First gear on a small brushed motor, used for three drives in each toy robot; 300,000 a year.

Measured from the motor's face:
- Shaft 2 mm, knurled near its end, standing out 9 mm. The bearing boss takes up the first 1.6 mm.
- It drives a nylon wheel of 32 teeth, module 0.5, 20°, shifted in by 0.3. The wheel's teeth lie from 5.5 to 8.2 mm, at 10 mm centre distance.
- Reduction 4:1.
- Torque up to 0.0018 N m; speed up to 13,000 rpm.
- It must stay on the shaft without glue, and assemblers must be able to place it without a gauge.

A 4:1 step from 32 teeth means eight teeth here. So few would be cut thin at the root, so I shift them out by 0.3, which also suits the wheel and the 10 mm distance.

The load is tiny: 0.0018/0.002 = 0.9 N. The hold on the shaft matters more. The root circle is 3.05 mm across, which leaves only 0.55 mm of wall round the shaft. I therefore keep the press to 0.04 mm, with a bore of 1.96 mm, and let the knurl help. Acetal is tough enough for this, and it runs quietly on nylon.

The pinion is 4.7 mm long and is pressed on until flush with the shaft's end. It then covers the wheel's teeth with 0.8 mm to spare on one side and 1.2 mm on the other. It is injection moulded with a pin gate on the end face, so the teeth stay clean.

The model, in build123d:

```python
"""Motor pinion, about the z axis. The motor's face lies at z = 9.5; its shaft points toward -z and ends at z = 0.5."""

import math
from build123d import *

MODULE, SHIFT, BACKLASH, PIN_D = 0.5, 0.3, 0.12, 2
MOTOR_TEETH = 8
STAGES = [(1.3, 4), (4.7, 7.7), (8.3, 12.3)]
MOTOR_X = 9.5
MOTOR_SHAFT_L = 9
SHAFT_END = MOTOR_X - MOTOR_SHAFT_L


def polar(r, angle, about=(0, 0)):
    return about[0] + r * math.cos(math.radians(angle)), about[1] + r * math.sin(math.radians(angle))


def gear(teeth, shift, start, end):
    """Involute teeth along z, the first one on +x. Pinions are shifted out and wheels in."""
    pitch, pressure = MODULE * teeth / 2, math.radians(20)
    base, root, tip = pitch * math.cos(pressure), pitch - MODULE * (1.25 - shift), pitch + MODULE * (0.85 + shift)
    involute = lambda r: math.tan(a := math.acos(min(base / r, 1))) - a
    half = lambda r: math.degrees((MODULE * (math.pi / 2 + 2 * shift * math.tan(pressure)) - BACKLASH / 2) / (2 * pitch) + involute(pitch) - involute(r))
    radii = (root, (max(root, base) + pitch) / 2 if shift > 0 else (root + tip) / 2, tip)
    flanks = [[Vector(*polar(r, 360 * k / teeth + side * half(r)), start) for r in radii[::-side]] for k in range(teeth) for side in (-1, 1)]
    edges = [e for flank, after in zip(flanks, flanks[1:] + flanks[:1]) for e in (Edge.make_three_point_arc(*flank), Edge.make_line(flank[-1], after[0]))]
    return Solid.extrude(Face(Wire(edges)), (0, 0, end - start))


with BuildPart() as pinion:
    add(gear(MOTOR_TEETH, SHIFT, SHAFT_END, STAGES[0][1] + 1.2))
    Hole((PIN_D - 0.04) / 2)  # pressed on the motor's shaft until it is flush with its end

result = pinion.part
```
